Under the back plate of a child's wearable robotic hand, this cradle carries three finger roots and three swinging palm blocks; 100,000 are needed a year. From the middle root axis (X across, Y forward, Z up), the outer roots lie at X ±33.5, Y −10, Z −4 mm, splayed 5.5° outward; each finger is 25.2 mm wide there, with a 4 mm peg 2.7 mm long on each side, and is pulled rearward with 19 N by a 5 mm strap that sinks to 16.5 mm below its axis. The plate closes the roots from above and has two wells with 2.4 mm holes, ending at X ±14.6, Y −19, Z +3, while each block's 2.2 mm cheeks, 6.8 to 9 mm either side of the finger's middle, clip on 3 mm axles with 20 N apiece, 21.6 mm below and 3 mm behind the outer roots, 27.5 and 7.5 mm at the middle one.

Fingers have to drop in from above, so the pegs lie in open notches 4.3 mm wide. The strap pulls rearward, against the notch's side, and the plate closes the top. The cheeks with the notches are 2.5 mm thick at the floor; their draft thins them to 2.1 mm at the pegs, where they leave 0.3 mm beside each finger.

The floor lies 17 mm below the outer root axes, which leaves the straps 0.5 mm. It is 1.8 mm thick, with upright ribs 5.5 mm high.

Each 3 mm axle spans only 2.7 mm between two supports under the floor. With 20 N in the middle, 20 × 2.7 / 4 = 13.5 N mm gives about 5 MPa, low for ABS.

The piece is injection moulded. An axle under a floor would normally need a slide. Here a window in the floor over each axle lets a pin of the mould reach it, so two plates are enough. Two posts under the plate's wells are bored for 2.2 mm tapping screws.

CAD program (build123d, mm):

```python
"""Crossbar. The cradle under the finger roots: their pegs lie in its cheeks, the straps run over its floor, and the rockers clip on six axles under it. The middle root axis lies at (0, 206, -15)."""

import math
from build123d import *

WALL, DRAFT = 1.6, 1
PLAY = 0.3  # on the diameter of a running pin
PILOT_D = 1.7
PIVOT_D = 4.5
PEG_D, PEG_FROM, PEG_TO = 4, 12.6, 15.3
ROOTS = [(-33.5, 196, -19, 5.5), (0, 206, -15, 0), (33.5, 196, -19, -5.5)]  # X, Y, Z and splay
OUTER_ROCKER, MIDDLE_ROCKER = ((-3, -21.6), 33, 188), ((-7.5, -27.5), 29, 185)  # its axle, and the radius and angle of its pin
ROCKERS = [OUTER_ROCKER, MIDDLE_ROCKER, OUTER_ROCKER]
ROCKER_HALF = 9
ROCKER_CHEEK = 2.2
AXLE_D = 3
CROSSBAR_Z, CROSSBAR_FLOOR, CROSSBAR_RIM, BAR_REAR, BAR_FRONT = -36, 1.8, 5.5, -9.8, -0.6
CHEEK_TOP, CHEEK_REAR, CHEEK_FRONT, CHEEK_T = -12, -15, 5, 2.5
CROSSBAR_SCREW = (14.6, 187)


def polar(radius, angle, about=(0, 0)):
    return (about[0] + radius * math.cos(math.radians(angle)), about[1] + radius * math.sin(math.radians(angle)))


def heading(a, b):
    return math.degrees(math.atan2(b[1] - a[1], b[0] - a[0]))


def rect(x0, x1, y0, y1, r=0):
    return [(x0, y0, r), (x1, y0, r), (x1, y1, r), (x0, y1, r)]


def both(half, about=0):
    """A whole outline from its half on one side of x = about."""
    return half + [(2 * about - p[0], *p[1:]) for p in reversed(half) if p[0] != about]


def corners(points):
    """Each corner with the directions that lead into it and out of it, and its radius."""
    spots = [Vector(*p[:2]) for p in points]
    for k, (spot, p) in enumerate(zip(spots, points)):
        yield spot, (spot - spots[k - 1]).normalized(), (spots[(k + 1) % len(spots)] - spot).normalized(), p[2] if len(p) > 2 else 0


def leftward(points, by):
    moved = []
    for spot, a, b, r in corners(points):
        shift = Vector(-a.Y - b.Y, a.X + b.X) * (by / (1 + a.dot(b)))
        moved.append((spot.X + shift.X, spot.Y + shift.Y, r and max(r - by * math.copysign(1, a.cross(b).Z), 0.1)))
    return moved


def inset(points, by):
    area = sum(p[0] * q[1] - q[0] * p[1] for p, q in zip(points, points[1:] + points[:1]))
    return leftward(points, by if area > 0 else -by)


def ribbon(line, width):
    """The outline of a band along a line."""
    run = [polar(1, heading(line[1], line[0]), line[0]), *line, polar(1, heading(line[-2], line[-1]), line[-1])]
    return leftward(run, width / 2)[1:-1] + leftward(run, -width / 2)[-2:0:-1]


def sides(points, z):
    """The lines and arcs of an outline at height z."""
    turns, up = [], Vector(0, 0, z)
    for spot, a, b, r in corners(points):
        half = math.radians(a.get_angle(b)) / 2
        reach = r * math.tan(half)
        turns.append((spot - a * reach + up, r and spot + (b - a).normalized() * (r / math.cos(half) - r) + up, spot + b * reach + up))
    edges = []
    for (start, middle, end), following in zip(turns, turns[1:] + turns[:1]):
        edges += [Edge.make_three_point_arc(start, middle, end)] if isinstance(middle, Vector) else []
        edges.append(Edge.make_line(end, following[0]))
    return edges


def lofted(levels):
    """A solid through outlines at several heights [(z, outline), ...], with straight flanks."""
    rings = [sides(points, z) for z, points in levels]
    faces = [Face(Wire(rings[0])), Face(Wire(rings[-1]))]
    for low, high in zip(rings, rings[1:]):
        for a, b in zip(low, high):
            flat = a.geom_type == GeomType.LINE and (a % 0).cross(b % 0).length < 1e-9
            faces += [Face(Wire.make_polygon([a @ 0, a @ 1, b @ 1, b @ 0]))] if flat else Shell.make_loft([Wire([a]), Wire([b])], True).faces()
    return Solid(Shell(faces))


def lean(height, draft=DRAFT):
    return abs(height) * math.tan(math.radians(draft))


def pad(points, z0, z1, draft=DRAFT):
    """An outline drawn from z0 to z1, narrowing by its draft."""
    return lofted([(z0, points), (z1, inset(points, lean(z1 - z0, draft)))])


def slab(points, half, draft=DRAFT):
    """An outline drawn both ways from the parting at z = 0."""
    face = inset(points, lean(half, draft))
    return lofted([(-half, face), (0, points), (half, face)] if draft else [(-half, points), (half, points)])


def post(at, d, z0, z1, draft=0):
    """A round post or hole from z0 to z1."""
    plane, high = Plane((*at[:2], z0), x_dir=(1, 0, 0), z_dir=(0, 0, z1 - z0)), abs(z1 - z0)
    return Solid.make_cone(d / 2, d / 2 - lean(high, draft), high, plane) if draft else Solid.make_cylinder(d / 2, high, plane)


def cut(*solids):
    add(solids, mode=Mode.SUBTRACT)


def pilot(at, mouth, floor):
    return post(at, PILOT_D + 0.08, mouth, floor, 0.5)


SIDE_VIEW = Plane.YZ.location
PLANS = [Pos(x, y, z) * Rot(0, 0, splay) for x, y, z, splay in ROOTS]
UNITS = [plan * SIDE_VIEW for plan in PLANS]


def peg_notch(plan):
    """The open seat of a finger's root pegs in the crossbar."""
    r = (PEG_D + PLAY) / 2
    return plan * SIDE_VIEW * slab([(-r - 0.2, 9), (-r, -r, r - 0.05), (r, -r, r - 0.05), (r + 0.2, 9)], PEG_TO + 0.5, 0)


CENTRE_BLOCK = both([(7, 188.5), (7.3, 181.2), (11.5, 181.2), (12, 178.5, 0.6), (19, 178.5, 0.6), (20.6, 199), (20.6, 213, 0.8), (7.8, 213, 0.6), (7, 206.5)])
CHEEK_IN, CLIP_IN, CLIP_OUT = PEG_FROM + 0.1, ROCKER_HALF - ROCKER_CHEEK - 0.25, ROCKER_HALF + 0.25
CHEEK_OUT = CHEEK_IN + CHEEK_T
END_BLOCK = [(-CHEEK_OUT, CHEEK_REAR), (-7.2, CHEEK_REAR, 0.5), (-7, BAR_REAR), (6.6, BAR_REAR), (6.6, -17.2, 0.5), (10.2, -17.2), (10.2, -22, 1), (13.8, -22, 1), (13.8, -19.2), (15.4, -19.2, 0.6), (16.2, -5.5, 0.6),
             (CHEEK_OUT, -4.5), (CHEEK_OUT, CHEEK_FRONT), (CHEEK_IN, CHEEK_FRONT), (CHEEK_IN, BAR_FRONT), (-CHEEK_IN, BAR_FRONT), (-CHEEK_IN, CHEEK_FRONT), (-CHEEK_OUT, CHEEK_FRONT)]  # across and along the right finger
END_RIMS = [[(-13.5, -14.1), (-8.1, -14.1), (-7.9, -9), (-3.5, -9)], [(3.5, -9), (7.5, -9), (7.5, -16.3), (14.4, -16.3), (14.4, -14)]]


def clip_windows():
    """One over each axle: the mould reaches the axle through it, and the clip's rear jaw swings in it."""
    return [plan * pad(rect(side * CLIP_IN, side * CLIP_OUT, x - 4.9, x, 1.3)[:2] + rect(side * CLIP_IN, side * CLIP_OUT, x, x + (2.2 if rocker is MIDDLE_ROCKER else 4), 0.6)[2:], y, CROSSBAR_Z + 0.1 - root[2], -3.2)
            for plan, root, rocker in zip(PLANS, ROOTS, ROCKERS) for x, y in rocker[:1] for side in (1, -1)]


def and_left(*solids):
    return [*solids, *(solid.mirror(Plane.YZ) for solid in solids)]


under, rim = CROSSBAR_Z - CROSSBAR_FLOOR, CROSSBAR_Z + CROSSBAR_RIM
right = Pos(0, 0, -ROOTS[2][2]) * PLANS[2]
x, y = CROSSBAR_SCREW
with BuildPart() as crossbar:
    add([pad(CENTRE_BLOCK, under, CROSSBAR_Z, 0), *and_left(right * pad(END_BLOCK, under, CROSSBAR_Z, 0))])
    add(and_left(*(right * pad(rect(side * CHEEK_IN, side * CHEEK_OUT, CHEEK_REAR, CHEEK_FRONT), CROSSBAR_Z, CHEEK_TOP, 0.6) for side in (1, -1))))
    add(and_left(pad(rect(CHEEK_IN, 20.4, y, 212.3), CROSSBAR_Z, CHEEK_TOP, 0.6) - pad([(CHEEK_OUT, y - 1), (22, y - 1), (22, 201.4), (18.5, 201.4), (18.5, 210.2, 0.8), (CHEEK_OUT, 210.2, 0.8)], CROSSBAR_Z, CHEEK_TOP, -0.6),
                 post(CROSSBAR_SCREW, PIVOT_D + 0.4, CROSSBAR_Z, CHEEK_TOP, 0.5), pad(rect(x, x + 4, y - 1, y + 1), CROSSBAR_Z, CHEEK_TOP, 0.6)))
    add(and_left(pad(ribbon([(8.1, 189), (8.3, 182.2), (12.3, 182.2), (12.8, 179.5), (18, 179.5), (18.3, 183.2)], WALL), CROSSBAR_Z, rim),
                 *(right * pad(ribbon(line, 1.5), CROSSBAR_Z, rim) for line in END_RIMS), *(right * pad(rect(side * 7.7, side * 13.5, -9.6, -8.4), CROSSBAR_Z, rim) for side in (1, -1))))
    for plan, root, rocker in zip(PLANS, ROOTS, ROCKERS):
        (along, height), level = rocker[0], under - root[2]
        box = rect(-CLIP_IN, CLIP_IN, along - 6.7, along + 2.3, 0.5)
        add(plan * (pad(box, level, height - 2.3, 0.6) - pad(inset(box, WALL + 0.1), level, height - 2.3, -DRAFT)))
        add([plan * pad(rect(side * CLIP_OUT, side * (CLIP_OUT + 1.9), along - 2.3, along + 2.3), level, height - 2.3, 0.6) for side in (1, -1)])
    cut(*clip_windows(), *(peg_notch(plan) for plan in PLANS), *and_left(pilot(CROSSBAR_SCREW, CHEEK_TOP, CHEEK_TOP - 9)))
    add([unit * post(rocker[0], AXLE_D, side * (CLIP_IN - 0.8), side * (CLIP_OUT + 0.8)) for unit, rocker in zip(UNITS, ROCKERS) for side in (1, -1)])

result = crossbar.part
```
